- Holds a rolling wheel away from the steel arm that carries it, on a lathe's steady rest.
- Datum: the arm's front face.
- Axle: an M8 screw whose tip stands 37.2 mm in front of the datum.
- On it, in order: this part, the inner rings of two 608 bearings with a sleeve between them (24.2 mm in all), and a lock nut 9.2 mm high. The nut clamps them into one fixed stack, and the screw's tip should come through it.
- The bearing's inner ring is 12.5 mm across. Everything outside that turns, and must not be touched.
- The wheel's rear face is level with the rear bearing.
- The wheel takes up to 500 N across the axle.
- 1,500 a year.

The axle settles the length. Of its 37.2 mm, the bearings and nut take 33.4, which leaves 3.8. I make the part 3 mm long: the wheel clears the arm by 3 mm, and the screw's tip still shows 0.8 mm beyond the nut.

An outside diameter of 12 mm keeps it on the 12.5 mm inner ring, clear of the bearing's shield and outer ring. The bore is 8.2, which slips easily over the M8 screw.

It is turned from 11SMnPb30 bar. Turning gives the square faces that matter here, since a tilted face would tilt the wheel. The outer edges are broken by 0.3 mm, and the part is blackened.

CAD program (CadQuery, mm):

```python
"""Stand-off."""

import cadquery as cq

BORE = 8.2
EDGE = 0.3
SLEEVE_D, STAND_OFF_L = 12, 3  # bear on the inner rings of 608 bearings only
outside = SLEEVE_D
bore = BORE
length = STAND_OFF_L

result = (
    cq.Workplane("XY")
    .circle(outside / 2)
    .extrude(length)
    .edges("%CIRCLE")
    .chamfer(EDGE)
    .faces(">Z")
    .workplane()
    .hole(bore)
)
```
